- A removable panel across a wash tub's corner. Behind it, pumped water rises to a lint pocket and surplus water reaches an overflow pipe.
- Datum: the panel's front face, z = 0; x along it, y up from the tub floor.
- Tub walls behind it: x = -112 and 139 at the floor, -120 and 146 at y = 513. The floor's edge is rounded by 22 mm.
- Floor ribs at x = -70 to -46 and 58 to 82 leave a 2.8 mm slot for its foot. Those behind it are 10 mm high.
- A drain channel dips under it from x = -37 to 12; a pulsator of 174 mm radius turns on an upright axis 180 mm in front.
- The frame above has a skirt ending at y = 513, from z = 1.3 to 4.3, and two stops behind the panel's head, at x = -90 and 105, from z = -2.7 back and down to y = 502.
- Overflow pipe's rim: y = 440.
- Lint pocket, on the panel's front: x = -25 to 55, y = 170 to 350, with a mesh at z = 17.5. A barbed leg at each end, x = 5 to 25, catches behind the panel.
- Removed by hand, without tools. Buttons and socks stay out.
- 200,000 a year.

A flat 2.4 mm PP panel, 512.7 mm high, fills the corner with 2 to 4 mm to spare at the walls, measured along it. The walls run at 40° and 50° to it, so the gaps are at most 3.5 × sin 40° = 2.2 mm and 3.4 × sin 50° = 2.6 mm wide, too narrow for a 3 mm button. Two upright ribs, 20 mm deep, and two cross ribs on its back keep it straight.

Thirty slots, 4 mm wide and each parted by three bars, lie in two rows just below and above the pipe's rim, so surplus water passes and socks don't. A 40 × 35 mm window feeds the lint pocket, with two studs over it for a flap. Five marks show the water level, the top one 45 mm under the overflow.

At the foot, a toe drops 6 mm into the channel and roofs it up to the pulsator, so small things aren't drawn to the drain.

Buttons stay out too. A shirt button, 11 mm across and 3 mm thick, would slip edge-on through a plain slot, 34 mm long and 4 mm wide, so the 2 mm bars leave openings only 7 mm long. The latch's slot would pass it at 5 mm high; at 2.8 mm it doesn't, and still lets its bar down by 2.3 mm. The panel cuts the floor's rounding aslant, so a single radius at each lower corner would leave up to 4 mm. Two radii at each follow the rounding to within about 1.5 mm.

The latch is moulded in: a slot frees a bar 96 mm long and 2.4 mm high, whose tooth stands 2 mm up behind the skirt. Pressing its tab bends the bar by 2.3 mm. The tab and the tooth stiffen its middle and leave about 39 mm to bend on each side: a strain of about 1.1%, which PP takes repeatedly.

CAD program (CadQuery, mm):

```python
"""Overflow filter. The panel across the bowl's corner: x along it, y up from the floor, z = 0 its face, +z toward the washing.
The corner behind it is the duct from the pulsator's pumping ribs to the lint filter. Pressing its tab down frees its latch, and it tips forward and lifts out."""

import math
import cadquery as cq

THIN_WALL = 2.4
RIB_ROOT = 2.4
WASH_FLOOR_Z = 305
SUMP_R = 176
OVERFLOW_Z = 745
FILTER_OFFSET = 180
FILTER_SPAN = (-110, 137)
FILTER_RIBS = (-71, 83)
FILTER_H = 512.7
FILTER_TOE = (-36, 11)
LATCH_X = 32
LATCH_SLOT = (-18, 78)
LATCH_TOOTH = 2.3
LATCH_FACE = 1.2
LINT_POCKET = (-25, 55, 170, 350)
LINT_DEPTH = 20
LINT_LEG_W = 20
LINT_INLET = (-5, 35, 290, 325)
FLAP_STUDS = [(0, 333), (30, 333)]
FLAP_STUD_D = 4.4


def tan(angle):
    return math.tan(math.radians(angle))


def rectangle(x0, x1, y0, y1, radius=0):
    """A rectangular block as thick as the panel, with rounded corners."""
    block = cq.Workplane("XY", origin=(x0, y0, -THIN_WALL)).box(x1 - x0, y1 - y0, THIN_WALL, centered=False)
    return block.edges("|Z").fillet(radius) if radius else block


def peg(d, z0, z1, at=(0, 0), angle=0):
    """A round boss, d across at z0, narrowing by the draft toward z1."""
    return cq.Solid.makeCone(d / 2, d / 2 - (z1 - z0) * tan(angle), z1 - z0, cq.Vector(*at, z0))


def rib(a, b, root_z, tip_z, thick=RIB_ROOT, angle=1):
    """A straight drafted rib from a to b."""
    middle = ((a[0] + b[0]) / 2, (a[1] + b[1]) / 2, root_z)
    plane = cq.Plane(origin=middle, xDir=(b[0] - a[0], b[1] - a[1], 0), normal=(0, 0, 1 if tip_z > root_z else -1))
    return cq.Workplane(plane).rect(math.dist(a, b), thick).extrude(abs(tip_z - root_z), taper=angle)


LINT_X = sum(LINT_POCKET[:2]) / 2
LINT_ENDS = list(zip(LINT_POCKET[2:], (-1, 1)))

(x0, x1), high, level, back = FILTER_SPAN, FILTER_H, OVERFLOW_Z - WASH_FLOOR_Z, 1 - THIN_WALL
bar, (toe0, toe1) = high - THIN_WALL / 2, FILTER_TOE

# two radii at each lower corner follow the floor's rounding, which the panel cuts aslant
corners = [(x0, 13, 17), (x0 + 22, 0, 40), (x1 - 18, 0, 32), (x1, 13, 18), (x1 + 5.6, high, 3), (x0 - 6.5, high, 3)]
panel = cq.Workplane("XY").polyline([(x, y) for x, y, r in corners]).close().extrude(-THIN_WALL)
for x, y, r in corners:
    panel = panel.edges(cq.selectors.NearestToPointSelector((x, y, -THIN_WALL / 2))).fillet(r)
panel = panel.union(rectangle(toe0, toe1, -6, 1))

# overflow slots at the head, barred against buttons, the slot that frees the latch's bar, the lint filter's inlet and the slots for its legs
for y in (level - 20, level + 23):
    panel = panel.cut(
        cq.Workplane("XY", origin=(sum(FILTER_RIBS) / 2, y, 0)).rarray(9, 9, 15, 4).slot2D(7, 4, 90).extrude(-THIN_WALL)
    )
panel = panel.cut(rectangle(*LATCH_SLOT, high - THIN_WALL - 2.8, high - THIN_WALL, 1.2)).cut(rectangle(*LINT_INLET, 3))
for y, s in LINT_ENDS:
    panel = panel.cut(
        rectangle(LINT_X - LINT_LEG_W / 2 - 0.3, LINT_X + LINT_LEG_W / 2 + 0.3, *sorted((y + s * 0.1, y - s * 3.2)))
    )

for x in FILTER_RIBS:
    panel = panel.union(rib((x, 8), (x, high - 0.5), back, -THIN_WALL - 20, 1.9, 0.6))
for y in (125, 380):
    panel = panel.union(rib((FILTER_RIBS[0], y), (FILTER_RIBS[1], y), back, -THIN_WALL - 8, 1.8))
for at in FLAP_STUDS:  # they reach to the mesh, so that the flap is captive
    panel = panel.union(peg(FLAP_STUD_D, -1, LINT_DEPTH - 3, at, 0.5))

# The toe roofs the drain channel up to the pulsator's rim
sump = cq.Workplane("XZ", origin=(0, 0, FILTER_OFFSET)).circle(SUMP_R - 0.3).extrude(10)
panel = panel.union(rib((toe0, -4.8), (toe1, -4.8), 0, 12).cut(sump))

# The latch: a springy bar with a tab, and a tooth that catches behind the top frame's skirt
tooth = (
    cq.Workplane("YZ", origin=(LATCH_X - 8, 0, 0))
    .polyline([(bar, LATCH_FACE), (high + LATCH_TOOTH, LATCH_FACE), (high + LATCH_TOOTH, -THIN_WALL), (bar, -8.5)])
    .close()
    .extrude(16)
)
panel = (
    panel.union(rib((FILTER_RIBS[0], bar), (FILTER_RIBS[1], bar), -THIN_WALL, -9, THIN_WALL, 0.6))
    .union(rib((LATCH_X - 13, bar), (LATCH_X + 13, bar), 0, 16, THIN_WALL, 0.6))
    .union(tooth)
)

# the five water levels
levels = cq.Workplane("XY").pushPoints([(-55, level - 45 - 55 * k) for k in range(5)]).rect(26, 2).extrude(-0.5)
panel = panel.cut(levels)

result = panel
```
